If the chain of a pruning saw breaks or jumps off, it whips round below its drive sprocket. This part has to catch it there. The saw moves sideways close along a tree's bark, past the short stubs of branches that it has already cut.

Sizes are from the sprocket's axis, with x in the direction of travel, y up, and z from the mounting face toward the bark.

- Mounting face: flat metal, from x = −33 to 33, down to y = −42.
- M4 threads at (−18, −33) and (7, −34).
- Running chain: 25 mm radius round the sprocket, z = 1.2 to 6.8.
- Nothing may stand further toward the bark than the chain does, and a stub that touches must not hook on.
- Load: 0.12 kg of chain at 10 m/s, about 6 J.
- Chain oil, resin and rain.
- 20 a year.

The catcher must stand in the chain's path once the chain leaves the sprocket, yet stay clear of it in normal running. PA12 suits this: it takes a blow of 6 J by giving, and it doesn't blunt the cutters. Twenty a year are printed from powder without a mould.

It is a 5 mm thick block under the sprocket, hollowed to a 28 mm radius, which leaves 3 mm round the running chain. Its top lies 1.8 mm behind the chain's outer face, so the chain has already cleared whatever the block passes.

A stub that still touches meets a ramp: over the leading 20 mm the thickness falls from 5 to 1 mm. Both M4 screws are countersunk and sit behind the ramp, so no head stands up to hook on. The lower corners are rounded to 3 mm. Whether the catcher survives a real chain break has to be tested.

The part in build123d (millimetres):

```python
"""Chain catcher. Under the sprocket and behind the cut; it lies on the saw plate at z = 0, and its leading end is ramped."""

from build123d import *

CLEAR = {3: 3.4, 4: 4.5, 5: 5.5, 6: 6.6}
ARM_HALF = 33
CATCHER_R, CATCHER_T, CATCHER_RAMP, CATCHER_LOW, CATCHER_SCREWS = 28, 5, 20, -42, ((-18, -33), (7, -34))
DOWN = (Align.CENTER, Align.CENTER, Align.MAX)


def hole(d, depth, lead_in=0):
    Cylinder(d / 2, depth, align=DOWN, mode=Mode.SUBTRACT)
    if lead_in:
        Cone(d / 2, d / 2 + lead_in, lead_in, align=DOWN, mode=Mode.SUBTRACT)


def countersunk(d, depth):
    """For an ISO 10642 head."""
    hole(CLEAR[d], depth, 1.12 * d - CLEAR[d] / 2)


def half_section(points):
    with BuildSketch(Plane.XZ) as section:
        Polygon(*points, align=None)
    return section.sketch


low, trail, top = CATCHER_LOW, -26, -14
with BuildPart() as catcher:
    with BuildSketch() as plan:
        Polygon((trail, low), (ARM_HALF, low), (ARM_HALF, top), (trail, top), align=None)
        Circle(CATCHER_R, mode=Mode.SUBTRACT)
        fillet([v for v in plan.vertices() if v.Y < top - 10], 3)
    extrude(amount=CATCHER_T)
    ramp = half_section([(ARM_HALF - CATCHER_RAMP, CATCHER_T), (ARM_HALF, 1), (ARM_HALF, CATCHER_T)])
    extrude(ramp, amount=low, both=True, mode=Mode.SUBTRACT)
    with Locations(*[(*p, CATCHER_T) for p in CATCHER_SCREWS]):
        countersunk(4, CATCHER_T)

result = catcher.part
```
